A bearing takes all the thrust of a lead screw, up to 2,650 N, and something has to keep its outer ring against the shoulder in the end block. That is this part; 1,500 a year.

Heights are from the bearing's outward face. The ring is 26 mm across and may be touched from 23 mm outward. Its 26 mm seat carries on for 0.5 mm, then opens to 27 mm. From 2 to 8 mm the aluminium block has an M28 × 1 thread, and above that a 30 mm bore. A motor spigot may come down to 11 mm. Through the middle runs a lock nut, 18 mm across, turning at 300 rpm.

Fitting and removal are from the open side, after the bearing and nut are in. Dry, indoors.

The block already has the thread, so the retainer is a threaded ring. It is 8 mm long and ends level with the top of that thread, 3 mm below the spigot.

A nose 25.6 mm across and 3 mm long enters the bearing seat and presses on the ring. The male thread starts above it, 1 mm clear of where the block's thread ends, so the nose always seats first. The bore is 23 mm: it misses the inner ring and leaves 2.5 mm around the lock nut.

About 3.8 mm of full thread carries the thrust. The aluminium is the weaker side, and at 28 mm across its thread fills 7/8 of that length: 2,650 / (π × 28 × 7/8 × 3.8) = 9 N/mm² in shear. Four slots, 3 mm wide and 1.5 mm deep, take a pin socket that passes over the lock nut. Thread lock, of a grade that the socket can undo, keeps the ring from working loose as the thrust reverses. Free-cutting steel suits turning and fine threading; zinc plating keeps off rust. Nose, bore and thread are cut in one chucking, so the pressing face is square to the thread.

The part in CadQuery (millimetres):

```python
"""Bearing retainer."""

import cadquery as cq

BEARING_RECESS = 16  # from the end block's face on the open side down to the bearing
OUTER_LAND_D = 23
PILOT = 8
RETAINER_D = 28
THREAD_ALLOWANCE = 0.06  # crests of the fine threads lie this much under size, in class 6g
RETAINER_CREST = RETAINER_D - THREAD_ALLOWANCE
RETAINER_LENGTH = BEARING_RECESS - PILOT
RETAINER_NOSE_D, RETAINER_NOSE = 25.6, 3
RETAINER_CHAMFER = 0.6
RETAINER_SLOT_WIDTH, RETAINER_SLOT_DEPTH = 3, 1.5  # four, for a pin socket


def turned(profile):
    """A solid of revolution about z through (diameter, z) points."""
    return (
        cq.Workplane("XZ")
        .polyline([(d / 2, z) for d, z in profile])
        .close()
        .revolve(360, (0, 0, 0), (0, 1, 0))
    )


def retainer_profile():
    """The outside of the bearing retainer as (diameter, z), from the nose to the slotted face."""
    root = RETAINER_CREST - 2 * RETAINER_CHAMFER
    return [(RETAINER_NOSE_D, 0), (RETAINER_NOSE_D, RETAINER_NOSE), (root, RETAINER_NOSE), (RETAINER_CREST, RETAINER_NOSE + RETAINER_CHAMFER),
            (RETAINER_CREST, RETAINER_LENGTH - RETAINER_CHAMFER), (root, RETAINER_LENGTH)]


blank = turned([(OUTER_LAND_D, 0), *retainer_profile(), (OUTER_LAND_D, RETAINER_LENGTH)])
slot = (
    cq.Workplane("XY")
    .workplane(offset=RETAINER_LENGTH)
    .rect(RETAINER_D, RETAINER_SLOT_WIDTH)
    .extrude(-RETAINER_SLOT_DEPTH)
)
ring = blank
for angle in (0, 90):
    ring = ring.cut(slot.rotate((0, 0, 0), (0, 0, 1), angle))

result = ring
```
